A servo turns a drone's camera hoop through this gear, which also drives a position sensor, and 300 are needed a year. Take the face of the servo's collar as datum: a 25-tooth spline, 5.9 mm over its tips and 3.8 long, stands out of it with an M3 thread in its end, and a coaxial 6 mm sensor shaft with a flat comes from the other side to 21.9 mm. The hoop's acetal gear, module 1, 20°, with 280 teeth to the full circle, lies from 1.4 to 9.4 mm at a centre distance of 160 mm; the hoop plate beside it ends 14 mm from the pinion's axis and fills the space up to 1.4 mm, a second plate begins at 36.4 mm, and the servo stalls at 1.2 N m.

The centre distance fixes the gear: 2 x 160 - 280 = 40 teeth, a 7:1 reduction. At stall the teeth carry 1.2 / 0.02 = 60 N, about 22 MPa at their roots over a 7 mm face. Aluminium takes that easily and runs well against acetal.

The tips reach 21 mm from the axis and would strike the hoop plate. The teeth therefore start behind a 2.2 mm nose of the slim 12 mm hub, which passes the plate's edge.

One end is broached for the spline. A 2.6 mm web behind it takes the M3 screw, whose head goes in through the long 6 mm bore. That bore then receives the sensor's shaft, locked by a set screw 28 mm along the hub.

The blank is turned 33 mm long, hobbed and broached.

The model, in CadQuery:

```python
"""Roll pinion. It sits on the servo's spline and is screwed to it; the potentiometer's shaft is locked in its long hub.
z = 0 is the hub's end at the spline, 0.2 mm off the face of the servo's collar, and z points away from the servo."""

import math
import cadquery as cq

M3 = 3
M3_CLEAR = 3.2
LEAD_IN = 0.3
MODULE, PRESSURE_ANGLE, BACKLASH = 1, 20, 0.1
PINION_TEETH = 40
PINION_FACE = 7
PINION_HUB_D = 12
PINION_NOSE = 2.2
PINION_LENGTH = 33
PINION_WEB, PINION_SET_Z = 2.6, 28
SPLINE_D = 5.9
SPLINE_ROOT_D = 5.3
SPLINE_TEETH = 25
SPLINE_H = 3.8
SPLINE_PLAY = 0.2
SPLINE_FIT = 0.05
ROLL_POT_SHAFT = (6, 25)


def polar(r, angle):
    return r * math.cos(math.radians(angle)), r * math.sin(math.radians(angle))


def gear_outline(plane, teeth):
    """The closed outline of the involute teeth, drawn on this workplane; tooth 0 lies on +x."""
    pitch_r = MODULE * teeth / 2
    base_r, root_r, tip_r = pitch_r * math.cos(math.radians(PRESSURE_ANGLE)), pitch_r - 1.25 * MODULE, pitch_r + MODULE
    involute = lambda r: math.tan(math.acos(min(base_r / r, 1))) - math.acos(min(base_r / r, 1))
    half = lambda r: math.degrees((math.pi * MODULE - 2 * BACKLASH) / 4 / pitch_r + involute(pitch_r) - involute(r))
    step = 360 / teeth
    outline = plane.moveTo(*polar(root_r, -half(root_r)))
    for n in range(teeth):
        up, down = ([polar(r, n * step + side * half(r)) for r in (root_r, pitch_r, tip_r)] for side in (-1, 1))
        outline = (
            outline.threePointArc(up[1], up[2])
            .threePointArc(polar(tip_r, n * step), down[2])
            .threePointArc(down[1], down[0])
            .threePointArc(polar(root_r, (n + 0.5) * step), polar(root_r, (n + 1) * step - half(root_r)))
        )
    return outline.close()


def spline_corners(play=0.0):
    """The serration of a 25-tooth servo spline."""
    return [polar(((SPLINE_D, SPLINE_ROOT_D)[n % 2] + play) / 2, 180 * n / SPLINE_TEETH) for n in range(2 * SPLINE_TEETH)]


seat = SPLINE_H - SPLINE_PLAY

hub = cq.Workplane("XY").circle(PINION_HUB_D / 2).extrude(PINION_LENGTH).edges("%CIRCLE").chamfer(LEAD_IN)
gear = gear_outline(cq.Workplane("XY").workplane(offset=PINION_NOSE), PINION_TEETH).extrude(PINION_FACE)

screw_hole = cq.Workplane("XY").circle(M3_CLEAR / 2).extrude(PINION_LENGTH)
spline_seat = cq.Workplane("XY").polyline(spline_corners(SPLINE_FIT)).close().extrude(seat)
shaft_bore = (
    cq.Workplane("XY")
    .workplane(offset=seat + PINION_WEB)
    .circle(ROLL_POT_SHAFT[0] / 2 + 0.025)
    .extrude(PINION_LENGTH)
)
set_screw_hole = cq.Workplane("YZ").center(0, PINION_SET_Z).circle(M3 / 2).extrude(PINION_HUB_D)

result = hub.union(gear).cut(screw_hole).cut(spline_seat).cut(shaft_bore).cut(set_screw_hole)
```
